Inside a pallet shuttle, the controls sit on a second level above other units. Positions are from the body's middle, right/forward, with right as seen by someone who stands in front of the shuttle and faces it. Six M6 spacers, 60 mm high, stand at -170/297, -170/341, -42/140, -42/263, 86/140 and 86/263 mm. The tray carries a 150 x 96 mm board on 12 mm spacers, with 3 mm screws at ±70/±43 and -4/±27 from its middle, and units with an M4 screw at each end: safety controller (106 wide, screws 86 apart), two drives (78 and 56, 90), fuse block (40, 74), contactor (32, 66) and precharge unit (24, 66). Together they weigh about 1.5 kg. A motor fills -155 to -55 across and 38 to 233 forward, and must slide 35 mm forward to come out. Limits are a cam at -197, a reducer at 97, a bulkhead at 372 forward, and the gearbox behind the motor, which fills -165 to 45 across and has its face at 38 forward. Two leads go down to units below, through a rubber grommet for an 8 x 40 mm slot in 5 mm plate. 150 a year.

The motor has to come out without stripping the controls, so the tray is L-shaped and goes round it. One leg lies across the front, from 269 to 369 mm, which leaves 36 mm ahead of the motor for its 35 mm of travel. The other is an arm between motor and reducer, from -50 to 94 mm, with 5 and 3 mm to spare.

The board and the safety controller fill the front leg. The drives, fuse block, contactor and precharge unit stand on the arm, close to each other, so the heavy cables stay short.

It is flat 5 mm aluminium, cut by laser and tapped. The thickness is there for the M4 threads, which spare loose nuts underneath, and for the grommet, which is made for 5 mm plate; 1.5 kg on six spacers would need less. An 8 x 40 mm slot between board and safety controller lets the two leads down.

The part in CadQuery (millimetres):

```python
"""Electronics tray. From the body's middle X runs right and Y to the rear, so forward is negative; Z runs up from the ground, and the spacers stand at 24."""

import cadquery as cq

FLOOR = 24
TRAY_Y, TRAY_X, TRAY_DEEP, TRAY_ARM, TRAY_T, STANDOFF_L = -319, (-190, 94), 100, (-50, -40), 5, 60
TRAY_TOP = FLOOR + STANDOFF_L + TRAY_T
TRAY_LEGS = [(-170, TRAY_Y + y) for y in (-22, 22)] + [(x, y) for x in (-42, 86) for y in (-263, -140)]
BOARD_AT = (-111, TRAY_Y)
BOARD_HOLES = [(x, s * y) for x, y in ((-70, 43), (-4, 27), (70, 43)) for s in (-1, 1)]
TRAY_UNITS = {"Safety controller": ((32, TRAY_Y), (96, 106, 30)), "Travel servo drive": ((-9, -205), (100, 78, 38)), "Lift servo drive": ((63, -205), (100, 56, 32)),
              "Fuse block": ((72, -82), (84, 40, 30)), "Main contactor": ((16, -82), (76, 32, 44)), "Precharge unit": ((-34, -82), (76, 24, 28))}
UNIT_EAR = 10
CLEAR = {3: 3.4, 4: 4.5, 5: 5.5, 6: 6.6, 8: 9, 10: 11}
SIDES = (-1, 1)


def unit_ears(at, size):
    return [(at[0], at[1] + s * (size[0] - UNIT_EAR) / 2) for s in SIDES]


TRAY_HOLES = {"legs": (CLEAR[6], TRAY_LEGS),
              "board": (CLEAR[3], [(BOARD_AT[0] + x, BOARD_AT[1] + y) for x, y in BOARD_HOLES]),
              "units": (4, [p for unit in TRAY_UNITS.values() for p in unit_ears(*unit)])}
TRAY_SLOT = ((-31.5, TRAY_Y), (8, 40))


def tray_plate():
    """The arm lies between motor and reducer, and the front leg leaves room to draw the motor forward off its gearbox."""
    (left, right), (arm_x, arm_y), front, back = TRAY_X, TRAY_ARM, TRAY_Y - TRAY_DEEP / 2, TRAY_Y + TRAY_DEEP / 2
    base = cq.Workplane("XY", origin=(0, 0, TRAY_TOP - TRAY_T))
    plate = (
        base.polyline([(left, front), (right, front), (right, arm_y), (arm_x, arm_y), (arm_x, back), (left, back)])
        .close()
        .extrude(TRAY_T)
        .edges("|Z")
        .fillet(4)
    )
    slot = base.center(*TRAY_SLOT[0]).rect(*TRAY_SLOT[1]).extrude(TRAY_T).edges("|Z").fillet(3)
    return plate.cut(slot)  # cable way


tray = tray_plate()
for diameter, points in TRAY_HOLES.values():
    tray = tray.faces(">Z").workplane(origin=(0, 0, TRAY_TOP)).pushPoints(points).hole(diameter)

result = tray
```
